- Keeps a quadcopter's leg from sinking into mown grass.
- Datum: the ground under the leg's end, z up.
- The leg ends in a flat shoulder at z = 15, about 11.5 x 10 mm. From it an upright spigot, 7.6 mm across and 10 mm long, points down. The joint is permanent.
- Load: up to 15 N straight down, when the craft lands on one foot. Pressure on the ground should stay under 20 kPa.
- It gets dragged sideways through grass and shouldn't snag.
- 20 needed a year, as light as is sensible.

15 N at 20 kPa asks for 750 mm² of sole. The foot is 37 mm across with a 1.5 mm bevel below, so 34 mm touches the ground: 908 mm², or 17 kPa.

From a 3.5 mm rim it tapers to a 12 mm neck, just wider than the leg's shoulder, so there is hardly a step for grass to catch on. The rim's upper edge is rounded by 2 mm.

The socket is 8 mm across, which leaves 0.2 mm of glue all round the spigot. It is 10.6 mm deep, so the leg rests on its shoulder and surplus glue has somewhere to go. Under it 4.4 mm of floor remains.

It is a round PETG part, printed on its sole with the socket upright, so it needs no supports. The load is mostly compression, so 30 % infill is enough and saves weight at the end of the leg.

The part in CadQuery (millimetres):

```python
"""Foot."""

import cadquery as cq

FOOT_D, FOOT_H, FOOT_RIM, FOOT_NECK = 37, 15, 3.5, 12
SPIGOT_D = 8
SPIGOT_LENGTH = 10

floor = FOOT_H - SPIGOT_LENGTH - 0.6
foot = (
    cq.Workplane("XZ")
    .polyline([
        (0, 0), (FOOT_D / 2 - 1.5, 0), (FOOT_D / 2, 1.5), (FOOT_D / 2, FOOT_RIM),
        (FOOT_NECK / 2, FOOT_H), (SPIGOT_D / 2 + 0.3, FOOT_H),
        (SPIGOT_D / 2, FOOT_H - 0.3), (SPIGOT_D / 2, floor), (0, floor),
    ])
    .close()
    .revolve(360, (0, 0, 0), (0, 1, 0))
    .edges("%CIRCLE")
    .edges(cq.selectors.RadiusNthSelector(-1))
    .edges(">Z")
    .fillet(2)
)

result = foot
```
